- Carries drive from a pool robot's track pulley to its scrubbing brush
- Datum: the gear's own axis; heights from the inner thrust face, mm
- Driving gear: 47 teeth, axis 57 above. Driven pinion: 17 teeth, axis 34.5 below. Both module 1.5, 20 degrees, teeth from height 2.3 to 12.3
- Tooth draft: the driving gear is thickest at 12.3, the pinion at 2.3
- Fixed bushing to run on: 13.7 outside at the outer end, 13.4 near the inner end
- Both other gears and the bushing are acetal
- Thrust faces: a ring 14 to 18.8 across at 0, and a flange 19 across at 12.6
- 89 rpm, both ways; 213 N at each mesh when the brush jams
- Runs in pool water with sand, no grease
- 20,000 a year

The centres leave a pitch radius of 57 - 35.25 = 21.75 mm, so the gear has 29 teeth. The lower mesh gives the same.

Acetal runs in water without grease, and moulding makes teeth, web and hub in one shot. But both other gears and the bushing are acetal too, and acetal wears faster on itself than on another plastic, so teeth and bore need a wear test in sandy water. With the full 10 mm face in contact, a jam stresses the tooth root to 213 / (10 x 1.5 x 0.36) = 39 MPa. That leaves out the notch: sharp corners at the tooth roots can double the stress to 79 MPa, above acetal's yield of about 65. So I give the roots a radius of 0.4 mm, which brings the stress to about 56 MPa and still clears the mating tips.

Moulded teeth need draft, and I can match only one neighbour. I make them thickest at the outer face, opposite to the pinion, whose 17 teeth are the weaker. Against the driving gear the load then starts at the outer edge, so that mesh needs a jam test.

Behind the teeth is a 2.2 mm rim on a 2.5 mm web, which keeps sections even and the gear round. The hub runs from 0.3 to the outer face and leaves 0.3 mm at each thrust face. The 14 mm bore, drafted with the bushing, leaves about 0.3 mm for sand.

CAD program (CadQuery, mm):

```python
"""Idler gear, with its axis on z. The inner thrust face, height 0 in the brief, lies at z = 159.7."""

from math import acos, cos, degrees, hypot, pi, radians, sin, tan
import cadquery as cq

WALL = 2.5
DRAFT = 1
DEEP_DRAFT = 0.6
MODULE = 1.5
IDLER_TEETH = 29
ROOT_R = 0.4  # eases the notch at the tooth roots
GEAR_Y = (162, 172)
IDLER_HUB_Y = 160


def polar(r, angle):
    return (r * cos(radians(angle)), r * sin(radians(angle)))


def peg(d, start, end, draft):
    """A round pin, boss or hole of diameter d at start."""
    length = abs(end - start)
    direction = cq.Vector(0, 0, 1 if end > start else -1)
    return cq.Workplane(obj=cq.Solid.makeCone(d / 2, d / 2 - length * tan(radians(draft)), length, cq.Vector(0, 0, start), direction))


def gear_outline(teeth, z, less=0):
    """Involute teeth of 20 degrees, with rounded roots and backlash for mouldings, every side moved inward by less; one tooth points along y."""
    pitch = MODULE * teeth / 2
    base, root, tip = pitch * cos(radians(20)), pitch - 1.25 * MODULE - less, pitch + MODULE - less

    def involute(r):
        a = acos(min(base / r, 1))
        return degrees(tan(a) - a)

    def half(r):
        # an involute moved inward is the same involute, turned
        return degrees((pi * MODULE / 2 - 0.1) / (2 * pitch) - less / base) + involute(pitch) - involute(r)

    radii = (max(base, root), pitch, tip)
    outline = cq.Workplane("XY", origin=(0, 0, z))
    for k in range(teeth):
        a = 90 + 360 * k / teeth
        up, down = [[polar(r, a + s * half(r)) for r in radii] for s in (-1, 1)]
        feet = [polar(root, a - half(root)), polar(root, a + half(root))]
        outline = outline.lineTo(*feet[0]) if k else outline.moveTo(*feet[0])
        if base > root:
            outline = outline.lineTo(*up[0])
        outline = outline.threePointArc(up[1], up[2]).lineTo(*down[2]).threePointArc(down[1], down[0])
        if base > root:
            outline = outline.lineTo(*feet[1])
    wire = outline.close().val()
    return wire.fillet2D(ROOT_R, [v for v in wire.Vertices() if hypot(v.X, v.Y) < root + 0.01])


def gear(teeth, wide, narrow):
    """The teeth, drafted from one face to the other."""
    less = abs(narrow - wide) * tan(radians(0.55))
    return cq.Workplane(obj=cq.Solid.makeLoft([gear_outline(teeth, wide), gear_outline(teeth, narrow, less)], True))


def root_d(teeth):
    return MODULE * (teeth - 2.5)


idler = (
    gear(IDLER_TEETH, *GEAR_Y[::-1])
    .cut(peg(root_d(IDLER_TEETH) - 4.4, GEAR_Y[0], GEAR_Y[1] - WALL, DRAFT))
    .union(peg(18.4, IDLER_HUB_Y, GEAR_Y[1] - 1, -DRAFT))
    .cut(peg(14, GEAR_Y[1], 159, DEEP_DRAFT))
)

result = idler
```
